- Job: stiffens the rear liner at the head of a folding corkscrew, where the worm and the lever pivot, and continues the grip.
- Datum: x toward the head, y toward the back, heights outward (−z) from the liner.
- Liner, to be matched flush: lug of radius 4 round 85.4/6, its flank rising to 65.2/13; underside 96/6.2, 104/8.1, 112/10.3, 116.6/13.9, 118.8/18.7; top y 18.7.
- Grip: back 63.6/22.7, 76/20.4, 90/19.6, 108/20.9; belly 68.3/11.3, 80/9.2, 95/9.4, 108/11. Above y 18.7 it ends at x 106.4, as the liner does, and stops the open lever there. The scale meets it at an arc 62.4/24, 66.7/17.9, 68.4/9.5, as an arch 4.5 high.
- Worm pin: 3 mm hole at 85.4/6, flush 4.2 mm head, 90° cone; 350 N.
- Lever pin: 2.5 mm hole at 113.5/15.7; 280 N.
- Shut lever: cheek 2.1 mm out, over a washer 0.6 mm high; upper edge 67.9/12.6, 88.4/12.8, 102.8/15.9, 110.9/18.6. Its web, of inner radius 80.3 round 79/82, rests on the lug and meets the cheek in a 1.5 mm inside radius.
- Wine, washing. 3,000 a year.

The lever's cheek and washer leave 1.5 mm over the liner, while the grip beside them wants some 4.5 mm. So the piece has two levels: a sunk plate of 1.5 mm that the lever covers, and a rib above it that carries on the scale's arch.

The rib's lower edge runs through 78.9/14.5 and 95.6/15.6, above the shut cheek, and the rib tapers toward its end at 106.4/19.

Investment casting in stainless 304 gives both levels and the lug in one piece. The back is one flat face, for grinding and for silver solder to the liner. A 0.6 mm radius at the rib's root and 1.3 mm on the plate's outer edge suit casting and polishing. The 1.3 mm also clears the inside radius between the lever's web and cheek, which a square edge on the lug would foul by 0.3 mm.

The worm pin's cone takes 0.6 mm of the plate and leaves 0.9 mm of straight bore. With the 1.2 mm liner, bearing is 350 / (3 × 2.1) = 56 MPa. Both holes are reamed through bolster and liner together, so they line up.

The model, in CadQuery:

```python
"""Rear head bolster."""

import math
import cadquery as cq

CROWN, CROWN_FALL, DOME = 4.5, 1, 7  # height of the grip, its fall toward the head, length of the tail's dome
PLATE, PLATE_EDGE = 1.5, 1.3  # sunk plate of the head bolster
LEVER_AT = (113.5, 15.7)
WORM_AT = (85.4, 6)
PIVOT = (2.9, 3, 4.2, 90)
LEVER_PIVOT = (2.4, 2.5, 3.3, 90)  # thinner, to leave the lever's nose a rim that bears the peening
TAIL_TIP, TAIL_SLOPE, HEAD_SLOPE = (0.4, 16.9), 21, 7
BACK = [TAIL_TIP, (1.6, 21.3), (9.6, 26.1), (21.5, 29.3), (33.5, 29.5), (47.8, 26.9), (63.6, 22.7), (76, 20.4), (90, 19.6), (108, 20.9)]
BELLY = [TAIL_TIP, (5, 14.1), (13.9, 16.3), (26.3, 18.5), (40.6, 17.6), (57.4, 14.6), (68.3, 11.3), (80, 9.2), (95, 9.4), (108, 11)]
HEAD_JOINT = [(62.4, 24), (66.7, 17.9), (68.4, 9.5)]
RIB = [(60, 15.6), (78.9, 14.5), (95.6, 15.6), (106.4, 19)]  # lower edge of the head bolster's rib
RIB_ROOT, RIB_EDGE = 0.6, 0.4
HEAD_TOP, HEAD_END = 18.7, 118.8
LUG_SLOPES, LUG_FLANK = (150, 27), 21  # of the worm pin's lug, toward tail and head
THROAT = [(96, 6.2), (104, 8.1), (112, 10.3), (116.6, 13.9), (HEAD_END, HEAD_TOP)]  # underside of the head
LEVER_CENTRE = (79, 82)
LEVER_R = 81.8
WALL = 1.5
LUG_R = LEVER_R - WALL - math.dist(LEVER_CENTRE, WORM_AT)  # the shut lever's web rests on the lug


def heading(angle):
    return cq.Vector(math.cos(math.radians(angle)), math.sin(math.radians(angle)))


def fair(points, start, end):
    """A smooth line through the points, with its slopes at both ends."""
    return cq.Edge.makeSpline([cq.Vector(p) for p in points], tangents=[heading(start), heading(end)], scale=False)


def nearest(body, point):
    vertex = cq.Vertex.makeVertex(*point)
    return body.newObject([min(body.edges().vals(), key=lambda edge: edge.distance(vertex))])


def grip_lines():
    """Belly and back, each from the tip of the tail to the head."""
    return fair(BELLY, TAIL_SLOPE - 90, HEAD_SLOPE), fair(BACK, TAIL_SLOPE + 90, HEAD_SLOPE)


def arch(plane, width, height):
    """Section of the grip."""
    return (
        cq.Workplane(plane)
        .bezier([(-width / 2, 0), (-width / 2, height * 4 / 3), (width / 2, height * 4 / 3), (width / 2, 0)])
        .close()
        .val()
    )


def crown(sections=48):
    """The one contour that bolsters and scale share."""
    belly, back = grip_lines()
    arches = []
    for k in range(sections):
        share = (k + 0.25) / (sections - 0.75)
        low, high = belly.positionAt(share), back.positionAt(share)
        across, centre = high - low, (high + low) * 0.5
        dome = min((centre - cq.Vector(TAIL_TIP)).Length / DOME, 1)
        height = (CROWN - CROWN_FALL * max(2 * share - 1, 0) ** 2) * math.sqrt(dome * (2 - dome))
        plane = cq.Plane(origin=centre, xDir=across, normal=across.cross(cq.Vector(0, 0, 1)))
        arches.append(arch(plane, across.Length, height))
    return cq.Workplane(obj=cq.Solid.makeLoft(arches))


def beyond(joint):
    """All that lies on the head's side of a joint."""
    return (
        cq.Workplane()
        .moveTo(*joint[0])
        .threePointArc(joint[1], joint[2])
        .lineTo(joint[-1][0], -5)
        .lineTo(130, -5)
        .lineTo(130, 35)
        .lineTo(joint[0][0], 35)
        .close()
        .extrude(2 * CROWN, both=True)
    )


def head_outline():
    """The head's plate, with the lug of the worm pin."""
    worm = cq.Vector(WORM_AT)
    left, right = worm + heading(LUG_SLOPES[0] + 90) * LUG_R, worm + heading(LUG_SLOPES[1] - 90) * LUG_R
    bottom = worm + heading(sum(LUG_SLOPES) / 2 + 180) * LUG_R
    root = left + heading(LUG_SLOPES[0]) * LUG_FLANK
    return (
        cq.Workplane()
        .moveTo(root.x, root.y)
        .lineTo(left.x, left.y)
        .threePointArc(bottom, right)
        .spline(THROAT, tangents=[heading(LUG_SLOPES[1]), heading(80)], scale=False, includeCurrent=True)
        .lineTo(root.x, HEAD_TOP)
        .close()
    )


def countersink(at, pin, top):
    """A pin's hole, with the cone that its head fills up to the height top."""
    _, hole, head, angle = pin
    depth = (head - hole) / 2 / math.tan(math.radians(angle / 2))
    return (
        cq.Workplane("XZ")
        .polyline([(0, 0), (hole / 2, 0), (hole / 2, top - depth), (head / 2, top), (head / 2, top + 2), (0, top + 2)])
        .close()
        .revolve(360, (0, 0, 0), (0, 1, 0))
        .translate((*at, 0))
    )


def head_casting():
    above = (
        cq.Workplane(origin=(0, 0, -1))
        .spline(RIB)
        .lineTo(RIB[-1][0], 30)
        .lineTo(RIB[0][0], 30)
        .close()
        .extrude(2 * CROWN)
    )
    rib = crown().intersect(above)
    casting = head_outline().extrude(PLATE)
    casting = casting.faces(">Z").edges("not(>Y or <X)").fillet(PLATE_EDGE)
    casting = casting.union(rib)
    casting = nearest(casting, (*RIB[2], PLATE)).fillet(RIB_ROOT)
    casting = nearest(casting, (*RIB[2], CROWN)).fillet(RIB_EDGE)
    return casting.intersect(beyond(HEAD_JOINT))


def make_front_head_bolster():
    lever_hole = cq.Workplane(origin=(*LEVER_AT, 0)).circle(LEVER_PIVOT[1] / 2).extrude(2 * CROWN, both=True)
    return head_casting().cut(countersink(WORM_AT, PIVOT, PLATE)).cut(lever_hole)


result = make_front_head_bolster().mirror("XY")
```
